Current leaves a toy's three-cell battery bay at the plus pole of one AA cell. This contact takes it from there to a soldered lead behind the bay's floor.

- Slot: 0.45 mm wide, 14.0 mm between its side walls, open toward the door. The floor is 7.2 mm from the cell's centre line.
- The floor is 1.6 mm thick, with an opening 3.4 by 1.0 mm on the cell's centre.
- Lead: 26 AWG, soldered by hand after the contact is in place.
- The cell is pressed against it with about 8 N by a spring at its other end.
- The toy draws 0.4 A running, and a stalled motor draws 1.2 A until its fuse trips. The contact must not lift out when cells are changed.
- Quantity: 200,000 a year.

A flat stamping does the whole job, because the spring is at the cell's far end. I use 0.4 mm mild steel, nickel plated for a clean contact face and easier soldering.

The body is 13.3 mm wide, and small barbs bring it to 14.3. They bite 0.15 mm into each side of the 14.0 mm slot and keep the plate down. Its lower edge stands on the floor, which sets its height.

From that edge a tag 3 mm wide and 5.6 long passes through the opening, with 0.2 mm at each side, and stands 4 mm out behind the floor. A 1.2 mm hole near its end holds the stripped lead while it is soldered, with the joint clear of the plastic. A dimple 0.45 mm high, formed in the same tool, meets the plus pole at one defined place.

The model, in OpenSCAD:

```openscad
// Terminal contact.

$fn = 96;

CELL_PITCH = 15;
CELL_Y = 18.5;
BAY_FLOOR = 11.3;
CONTACT_THICK = 0.4;
CONTACT_SPAN = [BAY_FLOOR - CELL_Y, 5.5];
DIMPLE_D = 2.4;
DIMPLE = 0.45;
CONTACT_TAG = [3, 5.6];
BARB = 0.5;
TAG_HOLE_D = 1.2;
TAG_HOLE_Y = CONTACT_SPAN[0] - CONTACT_TAG[1] + 1.5;
eps = 0.01;

// A closed outline from its right half.
function both_sides(half) =
    concat(half, [for (i = [len(half) - 1 : -1 : 0]) [-half[i][0], half[i][1]]]);

// The blank of a contact, with a barb on each end and a solder tag.
module contact_outline() {
    half = (CELL_PITCH - 0.7) / 2 - BARB;
    low = CONTACT_SPAN[0];
    high = CONTACT_SPAN[1];
    tag = CONTACT_TAG[0] / 2;
    polygon(both_sides([
        [tag, low - CONTACT_TAG[1]],
        [tag, low],
        [half - 0.6, low],
        [half, low + 0.6],
        [half, -2.5],
        [half + BARB, -1],
        [half + BARB, 1],
        [half, 2.5],
        [half, high - 0.6],
        [half - 0.6, high]
    ]));
}

// A 45 degree cone that narrows to DIMPLE_D, with its foot eps below z = 0.
module dimple() {
    translate([0, 0, -eps])
        cylinder(h = DIMPLE + eps, r1 = DIMPLE_D / 2 + DIMPLE + eps, r2 = DIMPLE_D / 2);
}

// A plate with a dimple for a "+" pole.
module contact() {
    difference() {
        union() {
            linear_extrude(CONTACT_THICK)
                difference() {
                    contact_outline();
                    translate([0, TAG_HOLE_Y]) circle(d = TAG_HOLE_D);
                }
            translate([0, 0, CONTACT_THICK]) dimple();
        }
        dimple();
    }
}

contact();
```
